Where the rod leaves each cylinder of an air slide table, something must guide it, seal it and close the bore. Depths run inward from the body's front face.

- Rod: 5.94 mm, polished stainless steel, sliding 100 mm at up to 500 mm/s; it only pushes and pulls.
- Seat: 13 mm across to 6 mm deep, then a cone of 15 degrees half angle to the 12 mm bore.
- Retaining ring: inner face at 2.9 mm.
- Air drilling: 2.3 mm, centred at 21.2 mm, must feed the bore.
- Over-travel stop: a 10 mm rubber ring on the rod has to be caught about 22.5 mm deep, with 79 N behind it.
- Seals to house: rod lip seal 6 x 9 x 2.2 mm and O-ring 10 x 1 mm.
- Greased once, dry air, proof 1.2 MPa.
- Quantity: 6,000 a year.

The rod runs directly in this part, so I turn it from 6061-T6 and hard anodise it; a separate bush isn't needed. Spigot, rod bore and both seal grooves are cut in one chucking, which keeps them concentric.

Only the 11.9 mm spigot centres the cover. The flange is 12.7 mm, loose in its 13 mm seat. A cone between them stops the cover from going in too far.

The spigot ends 18.3 mm deep, short of the air drilling. From there a 9 mm nose continues to the over-travel stop and leaves a 1.5 mm gap all round for the air.

The lip seal sits near the outer end in a 9 mm groove, 2.6 mm wide. Behind it the 6 mm bore guides the rod for about 15 mm, with 0.06 mm of play before anodising. Half of the layer grows inward all round, so I hold it to 25 µm, which leaves about 0.035 mm; 50 µm would leave only 0.01 mm, and the rod could bind. The O-ring groove is 10.4 mm across, for a 20 % squeeze.

The model, in CadQuery:

```python
"""Front cover. It guides and seals the rod; air from the port flows round its nose.

z = 0 is its outer face, 2.9 mm inside the body's front face, and z runs inward."""

import math
import cadquery as cq

STROKE = 100
OUT = 85  # how far the table is run out
BORE_D = 12
EDGE = 0.3  # broken edges and lead-ins
SLIP = 0.1
MOUTH_D, MOUTH_DEPTH = 13, 6  # cover seats
LEAD_ANGLE = 15  # every step that a seal passes is a cone of this half angle
RING_Y = 1.9
RING_T = 1
PLATE_GAP = 2  # end plate to body, retracted
PLATE_T = 8
FORK_RECESS_DEPTH = 3
JOINT_FLANGE_T = 2.9
JOINT_COLLAR_T = 3
JOINT_END_PLAY = 0.1
JOINT_NECK_LEN = PLATE_T - FORK_RECESS_DEPTH + JOINT_END_PLAY
JOINT_LEN = JOINT_FLANGE_T + JOINT_NECK_LEN + JOINT_COLLAR_T
JOINT_SOCKET = 1.5
ROD_D = 6
ROD_LEN = 126
ROD_PILOT = 1  # the land behind the bumper's groove, which centres the magnet holder
CUSHION_T = 1.5
COVER_Y = RING_Y + RING_T
COVER_END_PLAY = 0.3  # between its ring, where the air holds it, and the seat's cone
OVERRUN = 0.5  # travel left behind the nominal stroke
FRONT_FLANGE_D, FRONT_SPIGOT_D, FRONT_SPIGOT_END, NOSE_D = 12.7, BORE_D - SLIP, 15.4, 9  # only the spigot centres it
ORING_STRETCH = 0.4
ORING_GROOVE_W = 1.4
ORING_LAND = 2
FRONT_ORING_BORE = 10
FRONT_GROOVE_D = FRONT_ORING_BORE + ORING_STRETCH
ROD_SEAL_D = 9
ROD_SEAL_GROOVE_AT = 1.8
ROD_SEAL_GROOVE_W = 2.6
TABLE_Y = -PLATE_GAP - OUT
JOINT_Y = TABLE_Y - PLATE_T + FORK_RECESS_DEPTH - JOINT_END_PLAY / 2 - JOINT_FLANGE_T
ROD_Y = JOINT_Y + JOINT_LEN - JOINT_SOCKET
HOLDER_Y = ROD_Y + ROD_LEN - ROD_PILOT
FRONT_COVER_LEN = round(HOLDER_Y - CUSHION_T - (STROKE + OVERRUN - OUT) - COVER_Y, 1)
FRONT_GROOVE_AT = FRONT_SPIGOT_END - ORING_LAND - ORING_GROOVE_W


def turned(*profile):
    """A solid of revolution about z, through (diameter, z) points."""
    return (
        cq.Workplane("XZ")
        .polyline([(d / 2, z) for d, z in profile])
        .close()
        .revolve(360, (0, 0), (0, 1))
    )


def cone_length(wide, narrow):
    """The length of a seal's lead-in between two diameters."""
    return (wide - narrow) / 2 / math.tan(math.radians(LEAD_ANGLE))


def cover_cone(flange, spigot):
    """The cone between a cover's flange and spigot, which stops it in the seat, as (diameter, z)."""
    return [(d, MOUTH_DEPTH + cone_length(MOUTH_D, d) - COVER_Y - COVER_END_PLAY) for d in (flange, spigot)]


def cover_outside(flange, spigot, groove, groove_at, spigot_end):
    """Flange, cone, spigot and O-ring groove, as (diameter, z)."""
    return [(flange - 2 * EDGE, 0), (flange, EDGE), *cover_cone(flange, spigot),
            (spigot, groove_at), (groove, groove_at), (groove, groove_at + ORING_GROOVE_W), (spigot, groove_at + ORING_GROOVE_W),
            (spigot, spigot_end - 2 * EDGE), (spigot - 2 * EDGE, spigot_end)]


groove_end = ROD_SEAL_GROOVE_AT + ROD_SEAL_GROOVE_W
cover = turned(*cover_outside(FRONT_FLANGE_D, FRONT_SPIGOT_D, FRONT_GROOVE_D, FRONT_GROOVE_AT, FRONT_SPIGOT_END),
               (NOSE_D, FRONT_SPIGOT_END), (NOSE_D, FRONT_COVER_LEN - EDGE), (NOSE_D - 2 * EDGE, FRONT_COVER_LEN),
               (ROD_D + 2 * EDGE, FRONT_COVER_LEN), (ROD_D, FRONT_COVER_LEN - EDGE), (ROD_D, groove_end), (ROD_SEAL_D, groove_end),
               (ROD_SEAL_D, ROD_SEAL_GROOVE_AT), (ROD_D, ROD_SEAL_GROOVE_AT), (ROD_D, EDGE), (ROD_D + 2 * EDGE, 0))

result = cover
```
